Two of these hold a 432 mm wide, 1U box in a 19 inch rack, one at each end; 40,000 are needed a year. The rack's holes, for M5 or M6 screws, lie in columns 465.1 mm apart at a pitch of 15.875 mm, and the finished width is 482.6 mm. Measured from the box's front face and mid-height, each end has M4 threads at 9 mm back and 34 mm back, one 11 mm above and the other 11 mm below. Other screw seats begin 46.8 mm back and must stay free. The box is 43.65 mm high, the height of a 1U panel. A plug pushed hard near one end puts 133 N on that end's ear, toward the front and away from the post.

An angle does the job: a leg 45 mm long on the box's end and a flange 25.3 mm wide on the post. It is 1.2 mm S235, pierced, bent and parted in a progressive die, then tumbled and powder coated.

The leg has four 4.5 mm holes although only two are used. Turned over, the same piece then fits the other end. The flange has 10.5 × 7.5 mm slots at the outer rack holes, to take up spacing between posts, and a round 7.5 mm hole between them.

The push acts 16 mm from the leg: 133 × 16 = 2,130 N·mm. Through a pair of leg holes the section is 33.5 × 1.2² / 6 = 8 mm³, so with a freely hinged flange the leg would see 265 MPa and yield. Tight rack screws clamp the flange and roughly halve that. The ear relies on them, and a load test must confirm it.

The part in CadQuery (millimetres):

```python
"""Ear."""

import cadquery as cq

WIDTH = 432
SCREW_PITCH = 22
M4_CLEAR = 4.5
RACK_WIDTH, RACK_HOLES, RACK_PITCH = 482.6, 465.1, 15.875
EAR_T, EAR_BEND, EAR_HEIGHT, EAR_LEG, EAR_CORNER = 1.2, 1, 42.5, 45, 2
EAR_WIDTH, EAR_HOLE_AT = (RACK_WIDTH - WIDTH) / 2, (RACK_HOLES - WIDTH) / 2
EAR_HOLE, EAR_SLOT = 7.5, 10.5
EAR_COLUMNS = (9, 34)  # of the leg's holes, from the front

outer_bend = EAR_BEND + EAR_T

ear = (
    cq.Workplane("XZ")
    .moveTo(0, -EAR_LEG)
    .lineTo(0, -outer_bend)
    .tangentArcPoint((outer_bend, outer_bend))
    .lineTo(EAR_WIDTH, 0)
    .lineTo(EAR_WIDTH, -EAR_T)
    .lineTo(outer_bend, -EAR_T)
    .tangentArcPoint((-EAR_BEND, -EAR_BEND))
    .lineTo(EAR_T, -EAR_LEG)
    .close()
    .extrude(EAR_HEIGHT / 2, both=True)
    .edges("(|Z and >X) or (|X and <Z)")
    .fillet(EAR_CORNER)
)

ear = (
    ear.copyWorkplane(cq.Workplane("XY", origin=(EAR_HOLE_AT, 0, 0)))
    .circle(EAR_HOLE / 2)
    .pushPoints([(0, -RACK_PITCH), (0, RACK_PITCH)])
    .slot2D(EAR_SLOT, EAR_HOLE)
    .cutBlind(-EAR_T)
)

# four holes, so that one ear serves both ends
ear = (
    ear.copyWorkplane(cq.Workplane("YZ"))
    .pushPoints([(y, -depth) for depth in EAR_COLUMNS for y in (-SCREW_PITCH / 2, SCREW_PITCH / 2)])
    .circle(M4_CLEAR / 2)
    .cutBlind(EAR_T)
)

result = ear
```
